A driverless tote carrier has a driven wheel and a rear caster on each side, joined by a swinging beam that shares the weight between them. Design the beam. Sizes are from the wheel's axle.

- Wheel gearbox: 64 mm pilot on the axle; flange 92 × 66 with four 5.5 mm holes at ±39 along and ±21 up.
- Pivot: a 15 mm shaft, fixed in the beam, 120 behind and 17 below.
- Caster arm: a steel plate 56 long, centred 220 behind, underside 3 below; it lies on the beam.
- Two buffers, 15 mm across, with tops 31 below: one 66 ahead, one 178 behind. The front one stops the beam with the wheel 3.4° down; the rear one is squeezed 1.2 mm with the wheel 3° up.
- Floor plate: top 41 below; under the beam it is open from 54 ahead to 70 behind, as the beam dips into it when the wheel drops.
- Room across: 18 mm between chassis and tyre.
- Worst load: 600 N up at the wheel, held by pivot and rear buffer.
- 300 a year, indoors.

The beam's room is an upright slot only 18 mm wide, so a flat plate does the job. I cut it by laser from 15 mm S355, which leaves 3 mm for clearance and welds well to the caster arm. The pilot's seat and the shaft's seat are then bored and reamed in one set-up, as their distance and squareness set how the wheel stands.

The worst load bends it by 600 × 0.12 = 72 N m at the pivot. There the plate is about 46 deep less the 15 bore, and sees less than 20 MPa. The thickness comes from the joints instead: the pressed shaft gets a seat as long as its diameter, and the gearbox screws get full M5 threads.

The underside sets the swing. It stands 11.3 mm above the front buffer and 1.8 above the rear one. The top of the tail is flat, 3 below the axle, for the caster arm.

The part in build123d (millimetres):

```python
"""Rocker. The beam of a bogie: wheel ahead of the pivot, caster behind it, and a buffer under each end. X runs to the rear and Y up, from the floor under the wheel's axle, which lies 75 up; Z runs across, from the middle of the plate"""

from build123d import *

SIDES = (-1, 1)
HIGH = (Align.CENTER, Align.CENTER, Align.MAX)
LEAD_IN = 0.5


def grid(x, y, cx=0, cy=0):
    """The corners of a rectangle with these half sizes."""
    return [(cx + i * x, cy + j * y) for i in SIDES for j in SIDES]


def bore(d, depth):
    """A plain hole, down from each current location."""
    Cylinder(d / 2, depth, align=HIGH, mode=Mode.SUBTRACT)


def seat(d, depth):
    """An H7 bore with its lead-in."""
    bore(d, depth)
    Cone(d / 2 - LEAD_IN, d / 2 + LEAD_IN, 2 * LEAD_IN, align=HIGH, mode=Mode.SUBTRACT)


def figure(points, grow=0):
    """A polygon, grown or shrunk all round."""
    corners = [Vector(*p) for p in points]
    if sum(a.cross(b).Z for a, b in zip(corners, corners[1:] + corners[:1])) < 0:
        corners.reverse()
    outward = [(b - a).normalized().cross(Vector(0, 0, 1)) for a, b in zip(corners, corners[1:] + corners[:1])]
    with BuildSketch() as shape:
        Polygon(*(p + (a + b) * (grow / (1 + a.dot(b))) for p, a, b in zip(corners, outward[-1:] + outward, outward)), align=None)
    return shape.sketch


WHEEL_D = 150
AXLE_Z = WHEEL_D / 2
ROCKER_T = 15
ROCKER_PIVOT = (120, 58)
ROCKER_NOSE, ROCKER_BOSS, ROCKER_WAIST, ROCKER_TAIL_Z = (-74, -56, 55.3), (48, 38), 165, 50.5
WHEEL_GEAR_D = 64
WHEEL_GEAR_HOLES = grid(39, 21)
CASTER_Y = 220
CASTER_H = 72
CASTER_PLATE = (56, 4.5)
PIN_D = 15

(tip, neck, chin), (wide, tall), tail = ROCKER_NOSE, ROCKER_BOSS, CASTER_Y + CASTER_PLATE[0] / 2
with BuildPart() as rocker:
    with BuildSketch() as outline:
        add(figure([(tip, chin), (neck, chin), (-wide, AXLE_Z - tall), (wide, AXLE_Z - tall), (tail, ROCKER_TAIL_Z), (tail, CASTER_H),
                    (ROCKER_WAIST, CASTER_H), (wide, AXLE_Z + tall), (-wide, AXLE_Z + tall), (tip, CASTER_H)]))
        fillet(outline.vertices().filter_by_position(Axis.X, -wide - 1, ROCKER_WAIST + 1), 10)
        fillet(outline.vertices().filter_by_position(Axis.X, tip - 1, neck + 1), 2)
    extrude(amount=ROCKER_T / 2, both=True)
    with Locations((0, 0, ROCKER_T / 2)):
        with Locations((0, AXLE_Z)):
            seat(WHEEL_GEAR_D, ROCKER_T)
            with Locations(WHEEL_GEAR_HOLES):
                bore(5, ROCKER_T)
        with Locations(ROCKER_PIVOT):
            seat(PIN_D, ROCKER_T)

result = rocker.part
```
